- Rear half of a screen round the cable loop at a robot's foot. Datum: the robot's vertical axis and the floor; angles from the rear, counterclockwise seen from above.
- Base: a round rim, 796 across, from height 110 to 136, with M6 threads at height 124, at 30 and 80 degrees either side.
- Above: a turning plate, underside at 398. A clip-on brush along the guard's upper edge stands 5 above it.
- Inside: the cable loop reaches radius 361, and its clamp under the turning plate 372.
- Two cable bundles, up to 106 across and about 50 high, enter at 16 degrees either side, height 180.
- Outside: the cables' two terminal boxes stand close behind the guard, and a fixed post at -47 degrees, from radius 423, up to height 320.
- Front half: a like screen meets this one at 90 degrees either side. Straps over the seams need M6 threads in this half, at +87.2 degrees, height 290, and -87.2 degrees, height 330.
- Dust, knocks. It must come off for service. 800 a year.

The rim gives the shape: a half cylinder, 796 inside. I laser cut a blank of about 1,247 x 282 mm from 2 mm DC01, with all its holes, and roll it. Only then do I cut an upright slit through each port, so that the three pieces keep one curve: slit before, the sheet would kink at the slits and stay flat beside them. A tab of 4 mm at either end of each slit holds the pieces together while the weld nuts go on. The model shows the guard so; the four tabs are then cut through and ground flush, before it is painted.

The upper edge stands at 392, which leaves 6 mm to the turning plate; the brush fills 5 of them. The loop keeps 37 mm of room, and its turning clamp 26.

The arc is 179 degrees, not 180. Each seam is then about 7 mm wide, so rolling errors don't stop the halves from going on, and the straps cover it.

Two ports of 116 mm let the cable bundles through. Six 6.6 holes near the lower edge take the screws into the rim. Two more near the ends, and two beside each cut, are for weld nuts, since 2 mm of sheet is too thin for an M6 thread. These six are 8.1: an M6 hexagon weld nut has a collar of 8 mm, which doesn't go into a 6.6 hole.

In one piece, this half can't come off for service: its ports close round the cables, and the turning plate leaves only 6 mm to lift it. So it is cut upright through both port centres, at 16 degrees either side, 2 mm wide, and its brush with it. A screwed strap laps each cut above the port. With the front half and the straps off, the two outer pieces slide round the rim to the front and away, and pass the fixed post with 23 mm to spare.

The strip between the cables, about 221 mm wide, stays; it comes off only once the cables are out. It has two M6 screws of its own, which go in before the boxes are set behind it.

I ask the base's designer for two more M6 threads in the rim, at 8 degrees either side, height 124. Of the straps' designer I ask two short ones for the cuts, like those over the seams but only from height 240 to 366, to stay clear of the ports.

The model, in FreeCAD:

```python
"""Rear guard, rolled and slit: tabs still join its two outer pieces to the strip between the cables."""

import math
import FreeCAD as App
import Part
from FreeCAD import Vector

CLEAR = {3: 3.4, 4: 4.5, 5: 5.5, 6: 6.6, 8: 9, 10: 11, 12: 13.5, 16: 17.5, 24: 26}

DECK_Z = 110
GUARD_D, GUARD_TOP, GUARD_SHEET = 796, 392, 2
GUARD_ARC, GUARD_PORTS, GUARD_PORT_Z, GUARD_PORT_D = 179, (-16, 16), 180, 116
STRAP_SCREWS = ((-2.8, 290), (2.8, 330))
GUARD_ANGLES, GUARD_SCREW_Z = (-80, -30, 30, 80), 124
GUARD_NUTS = tuple((angle - math.copysign(90, angle), z) for angle, z in STRAP_SCREWS)
GUARD_CUT, GUARD_TAB, STRIP_ANGLES = 2, 4, (-8, 8)  # width of the cut through each port; height of the tabs at its ends, cut last; screws of the strip between the cuts
CUT_NUTS = tuple((port + angle, z) for port in GUARD_PORTS for angle, z in STRAP_SCREWS)  # a short strap laps each cut
NUT_HOLE = 8.1  # for the collar of an M6 weld nut


def boss(radius, angle, z, d, depth):
    """A round boss that ends at a radius from the z axis and looks away from that axis."""
    shape = Part.makeCylinder(d / 2, depth, Vector(0, 0, radius - depth))
    turn = App.Rotation(Vector(0, 0, 1), angle) * App.Rotation(Vector(0, 1, 0), 90)
    shape.Placement = App.Placement(Vector(0, 0, z), turn)
    return shape


def tube(outer, inner, start, end):
    return (inner / 2, start), (outer / 2, start), (outer / 2, end), (inner / 2, end)


def swept_round(section, arc):
    """Revolves a section of (radius, height) through an arc that lies about +x."""
    points = [Vector(radius, 0, height) for radius, height in section]
    face = Part.Face(Part.makePolygon(points + points[:1]))
    face.rotate(Vector(0, 0, 0), Vector(0, 0, 1), -arc / 2)
    return face.revolve(Vector(0, 0, 0), Vector(0, 0, 1), arc)


notched = True

guard = swept_round(tube(GUARD_D + 2 * GUARD_SHEET, GUARD_D, DECK_Z, GUARD_TOP), GUARD_ARC)
for angle in GUARD_ANGLES + STRIP_ANGLES:
    guard = guard.cut(boss(GUARD_D / 2 + 4, angle, GUARD_SCREW_Z, CLEAR[6], 8))
for angle, z in GUARD_NUTS + CUT_NUTS:
    guard = guard.cut(boss(GUARD_D / 2 + 4, angle, z, NUT_HOLE, 8))
for angle in GUARD_PORTS if notched else ():
    guard = guard.cut(boss(GUARD_D / 2 + 4, angle, GUARD_PORT_Z, GUARD_PORT_D, 12))
    slit = Part.makeBox(GUARD_D, GUARD_CUT, GUARD_TOP - DECK_Z - 2 * GUARD_TAB, Vector(0, -GUARD_CUT / 2, DECK_Z + GUARD_TAB))
    slit.rotate(Vector(0, 0, 0), Vector(0, 0, 1), angle)
    guard = guard.cut(slit)  # frees the guard from the cables, once its tabs are cut

result = guard.removeSplitter()
Part.show(result)
```
